- Joins a prosthetic knee's side plates and stops the knee at 0° and 120°; 1,500 yearly.
- Datum: knee axis; x forward, z up, y from mid-plane (mm).
- Plates: y ±19; M4 screws at x,z -5,-49.5 and 8,-43.5; 5 mm dowels at -9,-42 and 19.7,-43.
- Thigh lugs: radius 35.5, rear faces x -3.5 when straight. Behind them two bumpers, seated at z -34.2, stems 2.5 mm at x -7.3, y -10 and 8.3.
- Thigh rib: radius 32, y 1 to 3.
- Thigh flat, 18.5 from axis, lands at 120°.
- Lock pin: 14.5,-32, travel 5, with a 43 mm flat 4.55 below centre; M4 plunger beneath, y -14.5.
- Spring barrel: 18 mm, x 17, 70 N; rope between x 19.9 and 23.4.
- Angle reader: M2.5 screw, x -0.5, y 16.25.
- Covers, M3: rear x -17 (y ±12.5, z -50; y 0, z -48.5); front x 27.5 (y ±12, z -49.5).
- Toe load: at most 160 N m on the straight stop.

Toe load reaches the stop at about 35 mm from the axis, so it pushes with up to 4.6 kN. One solid block of 7075 takes that and still holds fine threads. It is milled from the sides, from above and from below, and the cover threads are drilled in a jig.

Soft bumpers alone would be crushed. I put a metal face at x -4.5, 1 mm behind the lugs' resting place, which catches them once the bumpers have given. At the back a 30° slope, 18.5 mm from the axis, meets the thigh's flat at 120°. A slot lets the rib pass.

The top lies at z -36.7, 0.15 mm under the lock pin's flat, and keeps the pin from turning. The block is 38 mm wide and the flat 43 mm long, so its ends also limit the pin to 5 mm of travel. The barrel's socket is 11 mm deep, which holds the barrel upright.

The part in CadQuery (millimetres):

```python
"""Bridge."""

import math
import cadquery as cq

FULL_FLEXION = 120
PITCH = {2.5: 0.45, 3: 0.5, 4: 0.7, 5: 0.8, 6: 1, 8: 1.25}
CLEAR = {2.5: 2.9, 3: 3.4, 4: 4.5, 5: 5.5, 6: 6.6}
DRILL_POINT, LEAD_IN = 140, 0.3
BRIDGE_TAP = 7.2
COVER_TAP = 7
PLATFORM_X = 18.5
STOP_BACK = -3.5
GUARD_Y = (1, 3)
FIT = 0.04  # added to the radius of the barrel's socket, so that the barrel slips in
FRAME_PRESS = 0.02
CHEEK_IN = 19
CHEEK_OUT = 25
BRIDGE_BACK, BRIDGE_FRONT, BRIDGE_TOP, BRIDGE_END = -17, 27.5, -36.7, -54
UPSTAND_FRONT, UPSTAND_TOP, GUARD_SLOT = -9.5, -29, -31.5
BACKSTOP_X, BACKSTOP_TOP = STOP_BACK - 1, -34.2  # the lugs land on this flat once the bumpers have given a sixth
BUMPER_YS = (-10, 8.3)
STEM_X = -7.3
STEM_D = 2.5
STEM_L = 3
BRIDGE_SCREWS, BRIDGE_DOWELS, BRIDGE_DOWEL_D, FRAME_DOWEL_L = [(-5, -49.5), (8, -43.5)], [(-9, -42), (19.7, -43)], 5, 12
BRIDGE_DOWEL_DEEP = CHEEK_IN - CHEEK_OUT + FRAME_DOWEL_L + 1
LOCK_X = 14.5
NOTCH_PLAY = 0.5
DETENT_Y = -14.5
DETENT_BORE = 6
SPRING_X = 17
SPRING_FLOOR = -43
BARREL_D = 18
CORD_WAY_X = 21.5
CORD_WAY_D = 5
SCALE_Y = 13.5
READER_SCREW = -0.5
READER_Y = (SCALE_Y + CHEEK_IN) / 2
BALL_PLUNGER_D = 4  # thread, M
FRONT_SCREWS = [(-12, -49.5), (12, -49.5)]
BACK_SCREW_Z = -48.5
TAB_Y = 12.5
UPPER_TAB_Z = -50
TO_LEFT = (-90, 0, 0)
TO_RIGHT = (90, 0, 0)
TO_FRONT = (0, 90, 0)
TO_BACK = (0, -90, 0)
TAB_SCREWS = [cq.Location((BRIDGE_BACK, y, UPPER_TAB_Z), TO_BACK) for y in (TAB_Y, -TAB_Y)]
FRONT_BOSSES = [cq.Location((BRIDGE_FRONT, y, z), TO_FRONT) for y, z in FRONT_SCREWS]
BACK_BOSSES = [cq.Location((BRIDGE_BACK, 0, BACK_SCREW_Z), TO_BACK)]
BRIDGE_TAPS = TAB_SCREWS + FRONT_BOSSES + BACK_BOSSES


def turned(*points):
    """A solid revolved about Z from (radius, z) corners."""
    return cq.Workplane("XZ").polyline(points).close().revolve(360, (0, 0, 0), (0, 1, 0))


def drill_depth(size, depth):
    """How deep the tap drill runs for a thread of that depth."""
    return depth + 2 * PITCH[size]


def point_length(d):
    return d / 2 / math.tan(math.radians(DRILL_POINT / 2))


def drilled(d, depth):
    """A blind hole from z = 0 down."""
    return turned((0, 0), (d / 2, 0), (d / 2, -depth), (0, -depth - point_length(d)))


def tapped(size, depth):
    """A blind thread from z = 0 down, over its tap drill's hole."""
    core, deep = round(size - PITCH[size] + 0.001, 1 if size > 3 else 2), drill_depth(size, depth)
    return turned((0, 0), (size / 2, 0), (size / 2, -depth), (core / 2, -depth), (core / 2, -deep), (0, -deep - point_length(core)))


def bridge_outline():
    """The bridge from the side; the slope at the back meets the head's platform in full flexion."""
    slope = lambda x: (x * math.cos(math.radians(FULL_FLEXION)) + PLATFORM_X) / -math.sin(math.radians(FULL_FLEXION))
    crest = (-PLATFORM_X - UPSTAND_TOP * math.sin(math.radians(FULL_FLEXION))) / math.cos(math.radians(FULL_FLEXION))
    return [(BRIDGE_BACK, BRIDGE_END), (BRIDGE_FRONT, BRIDGE_END), (BRIDGE_FRONT, BRIDGE_TOP), (BACKSTOP_X, BRIDGE_TOP), (BACKSTOP_X, BACKSTOP_TOP), (UPSTAND_FRONT, BACKSTOP_TOP),
            (UPSTAND_FRONT, UPSTAND_TOP), (crest, UPSTAND_TOP), (BRIDGE_BACK, slope(BRIDGE_BACK))]


def on_both_faces(places, half):
    """Places on the two side faces of a cross member; z points outward."""
    return [cq.Location((x, y * half, z), way) for x, z in places for y, way in ((1, TO_LEFT), (-1, TO_RIGHT))]


def cut_at(body, tool, places):
    """The body with the tool cut out of it at each place."""
    for place in places:
        body = body.cut(cq.Workplane(obj=tool.val().moved(place)))
    return body


bridge = cq.Workplane("XZ").polyline(bridge_outline()).close().extrude(CHEEK_IN, both=True)
bridge = bridge.cut(
    cq.Workplane("XY")
    .box(60, GUARD_Y[1] - GUARD_Y[0] + 2 * NOTCH_PLAY, 10, centered=(True, False, False))
    .translate((0, GUARD_Y[0] - NOTCH_PLAY, GUARD_SLOT))
)
bridge = cut_at(bridge, drilled(STEM_D, STEM_L + 0.5), [cq.Location((STEM_X, y, BACKSTOP_TOP)) for y in BUMPER_YS])
bridge = cut_at(bridge, tapped(4, BRIDGE_TAP), on_both_faces(BRIDGE_SCREWS, CHEEK_IN))
bridge = cut_at(bridge, drilled(BRIDGE_DOWEL_D - FRAME_PRESS, BRIDGE_DOWEL_DEEP), on_both_faces(BRIDGE_DOWELS, CHEEK_IN))
bridge = bridge.cut(
    turned((0, BRIDGE_END), (BARREL_D / 2 + FIT + LEAD_IN, BRIDGE_END), (BARREL_D / 2 + FIT, BRIDGE_END + LEAD_IN), (BARREL_D / 2 + FIT, SPRING_FLOOR),
           (0, SPRING_FLOOR))
    .translate((SPRING_X, 0, 0))
)
for x, y, d in ((LOCK_X, DETENT_Y, BALL_PLUNGER_D), (READER_SCREW, READER_Y, CLEAR[2.5]), (CORD_WAY_X, 0, CORD_WAY_D)):
    bridge = bridge.cut(cq.Workplane("XY", origin=(x, y, BRIDGE_END)).circle(d / 2).extrude(BRIDGE_TOP - BRIDGE_END))
bridge = bridge.cut(cq.Workplane("XY", origin=(LOCK_X, DETENT_Y, BRIDGE_END)).circle(CLEAR[4] / 2).extrude(DETENT_BORE))
bridge = cut_at(bridge, tapped(3, COVER_TAP), BRIDGE_TAPS)

result = bridge
```
